The lid of this drone's solution tank also hangs the tank from the frame. Datum: the tank's middle, x right, y rearward, in mm.

The tank is 0.8 mm 5052 aluminium, 330 wide and 257.6 long over its end walls. Three inner walls, at y −72, 0 and 72, each have four tabs, 30 × 0.6, centred at x ±40 and ±120, which are to hold the lid down. A 13 mm pressure tube enters at (95, 100).

The frame's flat underside lies directly on the lid, with M4 threads at (±150, ±138). It is open over the tabs and the tube; its edges nearest to them run along x ±140 and y ±68. A valve on the tank has to be lined up with a fixed servo, so the tank must move 1.5 to either side before it is tightened.

Full, the tank weighs 6 kg, and manoeuvres reach 2 g. Inside is oil solution at 0.1 bar. Seams must be tight. 50 a year.

Making the lid the hanger saves brackets, and its flat top can lie straight against the frame. It is 0.8 mm 5052, laser-cut, 336 × 262 mm. That overhangs the tank by 3 mm at the sides and 2.2 mm at the ends, which leaves a ledge for the weld.

Four ears, 36 mm wide, reach out to the screws. Each takes 6 × 2 × 9.81 / 4 = 29 N, 9.2 mm beyond the end wall, which is about 70 MPa. Their slots run sideways, so the tank can shift 1.5 mm each way.

Twelve slots, 30.4 × 1 mm, let the inner walls' tabs through to be welded shut from above, where the frame is open and leaves room for the beads. Tied all along every 72 mm, the sheet would see about 40 MPa at 0.1 bar. But only the tabs tie it, 30 mm in every 80, so beside them it can see 40 × 80 / 30, about 107 MPa. Softened by the weld, 5052 begins to yield at about 90 MPa, but a flat sheet bends freely only at 1.5 times that, 135 MPa. So the lid holds, but may take a slight set at the tabs. A 13.2 mm hole takes the pressure tube.

The model, in FreeCAD:

```python
"""Tank lid."""

import FreeCAD as App
import Part
from FreeCAD import Vector

M4_CLEAR = 4.5
BEAM_X = 150
TANK_W = 330
TANK_L = 256
TANK_T = 0.8
BAFFLE_T, BAFFLE_YS, BAFFLE_TAB, BAFFLE_TAB_XS = 0.6, (-72, 0, 72), 30, (-120, -40, 40, 120)
TANK_BOLT_Y, SETTING = 138, 3  # slots bring the valve's stem under the servo
RISER_AT = (95, 100)
RISER_D = 13
SIGNS = (-1, 1)
CORNERS = [(sx, sy) for sx in SIGNS for sy in SIGNS]


def four(x, y):
    return [(sx * x, sy * y) for sx, sy in CORNERS]


TANK_BOLTS = four(BEAM_X, TANK_BOLT_Y)


def plate(x, y, width, length):
    return Part.makeBox(width, length, TANK_T, Vector(x - width / 2, y - length / 2, 0))


def slot(x, y, spacing, width):
    a, r = spacing / 2, width / 2
    wire = Part.Wire([
        Part.LineSegment(Vector(x - a, y - r, 0), Vector(x + a, y - r, 0)).toShape(),
        Part.Arc(Vector(x + a, y - r, 0), Vector(x + a + r, y, 0), Vector(x + a, y + r, 0)).toShape(),
        Part.LineSegment(Vector(x + a, y + r, 0), Vector(x - a, y + r, 0)).toShape(),
        Part.Arc(Vector(x - a, y + r, 0), Vector(x - a - r, y, 0), Vector(x - a, y - r, 0)).toShape(),
    ])
    return Part.Face(wire).extrude(Vector(0, 0, TANK_T))


lid = plate(0, 0, TANK_W + 6, TANK_L + 6)
ears = [plate(sx * BEAM_X, 0, TANK_W + 6 - 2 * BEAM_X, 2 * TANK_BOLT_Y + 16) for sx in SIGNS]
lid = lid.multiFuse(ears).removeSplitter()
lid = lid.makeFillet(3, [e for e in lid.Edges if e.BoundBox.ZLength > TANK_T / 2])

cuts = [slot(x, y, SETTING, M4_CLEAR) for x, y in TANK_BOLTS]
# the baffles' tabs, welded shut
cuts += [plate(x, y, BAFFLE_TAB + 0.4, BAFFLE_T + 0.4) for x in BAFFLE_TAB_XS for y in BAFFLE_YS]
cuts.append(Part.makeCylinder((RISER_D + 0.2) / 2, TANK_T, Vector(*RISER_AT, 0)))

result = lid.cut(cuts)
Part.show(result)
```
